This part holds a spot-welding electrode's holder on a robot's tool plate. Datum is the plate's face centre, x forward, z up. The plate has M4 threads at y ±8, z ±23, 9.5 mm deep, and two 3 mm dowels at z −14 and +16 that stand out 6 mm. The holder runs along x at z −112 in an insulating sleeve of Ø22.96, from x −5 to a Ø27 collar whose back stands at x 76; it must be gripped firmly yet come out for renewal. A cable support is screwed to the side at y −17, with M5 at x 14 and 44, z −94. The electrode's tip, at x 203 and z −152, is pushed back with 150 N. The tool should be light. 1,000 a year.

The push makes 150 × 0.152 = 22.8 N m at the plate, small for a bracket this size. Light 6061-T6 is therefore enough, milled to 34 mm from 35 mm plate.

Seen from the side it is a triangle: a rear leg, a slanting strut and a long foot round the holder. A window between them and a lengthwise Ø20 hole take out metal. At the lower screws, where two Ø8 head pockets leave 18 mm of width, stress is about 7 MPa.

The foot has a reamed Ø23 bore and a 2 mm slit below it. Three M4 screws across the slit close it on the sleeve; loosen them and the holder slides out. The front edge leans, so a Ø30 counterbore gives the collar a square seat at x 76.

One dowel sits in a round hole and the other in a short slot, so small errors in their spacing do not jam. Uneven spacing lets the bracket fit one way only.

The part in build123d (millimetres):

```python
"""Tool bracket."""

import math
from typing import NamedTuple
from build123d import *

PITCH = {3: 0.5, 4: 0.7, 5: 0.8, 6: 1.0, 8: 1.25, 10: 1.5, 12: 1.75}  # ISO 261 coarse
CLEARANCE = {3: 3.4, 4: 4.5, 5: 5.5, 6: 6.6, 8: 9, 10: 11, 12: 13.5, 16: 18}  # ISO 273 medium; M16 has 0.5 more
WAYS = {"+X": (1, 0, 0), "-X": (-1, 0, 0), "+Y": (0, 1, 0), "-Y": (0, -1, 0), "+Z": (0, 0, 1), "-Z": (0, 0, -1)}
DOWN = (Align.CENTER, Align.CENTER, Align.MAX)
CENTRE = [(0, 0)]
LEAD = 0.5  # lead-in chamfer of the dowel slot
SLIP = 0.04


class Holes(NamedTuple):
    """Like holes that go into a plane. kind: drilled, tapped, reamed, or sunk (with a flat floor)."""
    plane: Plane
    spots: list
    d: float
    depth: float
    kind: str = "drilled"
    fine: float = 0

    @property
    def pitch(self):
        return self.fine or PITCH[self.d]

    def seats(self, height=0):
        return [self.plane.location * Pos(x, y, height) for x, y in self.spots]

    def floors(self):
        return self.seats(-self.depth)


class DowelSlot(NamedTuple):
    """A slot for a dowel that only clocks. It points at the plane's origin, in line with the other dowel, which centres."""
    plane: Plane
    spot: tuple
    d: float
    depth: float

    def sketch(self, wider=0):
        x, y = self.spot
        with BuildSketch(self.plane) as sketch, Locations(self.spot):
            SlotCenterToCenter(2 * DOWEL_FLOAT, self.d + SLIP + 2 * wider, rotation=math.degrees(math.atan2(y, x)))
        return sketch.sketch


def facing(way, x=0, y=0, z=0):
    return Plane((x, y, z), (0, 1, 0) if "X" in way else (1, 0, 0), WAYS[way])


def corners(x, y):
    return [(x, y), (-x, y), (-x, -y), (x, -y)]


DOWEL_FLOAT = 0.5
BRACKET_DOWEL = (3, 12)
TOOL_BOLTS = corners(8, 23)
BRACKET_WIDTH = 34
ROD_DROP = 112
SLEEVE = 23
SLEEVE_SEAT = 76
SLEEVE_COLLAR = (27, 7)
BRACKET_SIDE = [(0, 31), (0, -38), (5, -135), (78, -135), (76, -88), (26, -15, 12), (24, 31)]
BRACKET_WINDOW = [(25, -31, 5.5), (8, -87, 5.5), (57, -87, 5.5)]
BRACKET_FLUTES = Holes(facing("+X", 27), corners(BRACKET_WIDTH / 2 - 1, 8), 6, 14, "sunk")
BRACKET_EYE = Holes(facing("-X", 0, 0, -61), CENTRE, 20, 66, "sunk")
BRACKET_BORE = Holes(facing("-X", 3, 0, -ROD_DROP), CENTRE, SLEEVE, 76, "reamed")
BRACKET_HOLES = Holes(facing("-X"), TOOL_BOLTS, CLEARANCE[4], 18)
BRACKET_SINKS = Holes(facing("+X", 36), TOOL_BOLTS, 8, 19, "sunk")
BRACKET_PIN_HOLES = Holes(facing("-X"), [(0, 14), (0, -16)], BRACKET_DOWEL[0], 28, "reamed")  # uneven, so that the bracket fits one way only
BRACKET_COLLAR_SEAT = Holes(facing("+X", SLEEVE_SEAT + 2, 0, -ROD_DROP), CENTRE, SLEEVE_COLLAR[0] + 3, 2, "sunk")
BRACKET_PIN_SLOT = DowelSlot(BRACKET_PIN_HOLES.plane, BRACKET_PIN_HOLES.spots[1], BRACKET_DOWEL[0], BRACKET_DOWEL[1] / 2 + 1)
SLIT = 2
PINCH_SPOTS = [(x, -ROD_DROP - 16) for x in (16, 42, 68)]
BRACKET_PINCH_SINKS = Holes(facing("-Y", y=-BRACKET_WIDTH / 2), PINCH_SPOTS, 8, 8, "sunk")
BRACKET_PINCH_HOLES = Holes(BRACKET_PINCH_SINKS.plane.offset(-8), PINCH_SPOTS, CLEARANCE[4], 8.5, "sunk")
BRACKET_PINCH_TAPS = Holes(facing("-Y", y=-0.5), PINCH_SPOTS, 4, BRACKET_WIDTH / 2 + 0.5, "tapped")
BRACKET_CHIN = 8
BRACKET_STAY_TAPS = Holes(facing("-Y", y=-BRACKET_WIDTH / 2), [(14, -94), (44, -94)], 5, 10, "tapped")


def outline(points, plane=Plane.XY):
    """A closed sketch through points; a third number rounds that corner."""
    with BuildSketch(plane) as sketch:
        flat = [p[:2] for p in points]
        clockwise = sum(a[0] * b[1] - b[0] * a[1] for a, b in zip(flat, flat[1:] + flat[:1])) < 0
        Polygon(*(flat[::-1] if clockwise else flat), align=None)
        for x, y, radius in (p for p in points if len(p) > 2):
            fillet(sketch.vertices().sort_by_distance((x, y, 0))[0], radius)
    return sketch.sketch


def spun(profile, at=Plane.XY):
    """The solid that (radius, z) points sweep about the plane's normal."""
    with BuildPart() as solid:
        revolve(outline(profile, Plane.XZ), Axis.Z)
    return at.location * solid.part


def dowel_slot(*slots):
    for slot in slots:
        extrude(slot.sketch(), amount=-slot.depth, mode=Mode.SUBTRACT)
        extrude(slot.sketch(LEAD), amount=LEAD, dir=-slot.plane.z_dir, taper=45, mode=Mode.SUBTRACT)


def drill(*sets):
    for holes in sets:
        r = holes.d / 2
        profile = [(0, 0), (r, 0), (r, -holes.depth), (0, -holes.depth)]
        if holes.kind == "tapped":  # the tap drill goes three pitches further
            profile[3:] = [(r - holes.pitch / 2, -holes.depth), *((x, -holes.depth - 3 * holes.pitch) for x in (r - holes.pitch / 2, 0))]
        hole = spun(profile)
        with Locations(*holes.seats()):
            add(hole, mode=Mode.SUBTRACT)


with BuildPart() as bracket:
    extrude(outline(BRACKET_SIDE, Plane.XZ), amount=BRACKET_WIDTH / 2, both=True)
    fillet(bracket.edges().filter_by(Axis.X).group_by(Axis.Z)[0], BRACKET_CHIN)
    extrude(outline(BRACKET_WINDOW, Plane.XZ), amount=BRACKET_WIDTH, both=True, mode=Mode.SUBTRACT)
    drill(BRACKET_BORE, BRACKET_EYE, BRACKET_HOLES, BRACKET_SINKS, BRACKET_PIN_HOLES, BRACKET_FLUTES, BRACKET_COLLAR_SEAT)
    drill(BRACKET_PINCH_SINKS, BRACKET_PINCH_HOLES, BRACKET_PINCH_TAPS, BRACKET_STAY_TAPS)
    dowel_slot(BRACKET_PIN_SLOT)
    with Locations((0, 0, -ROD_DROP)):
        Box(200, SLIT, 40, align=DOWN, mode=Mode.SUBTRACT)

result = bracket.part
```
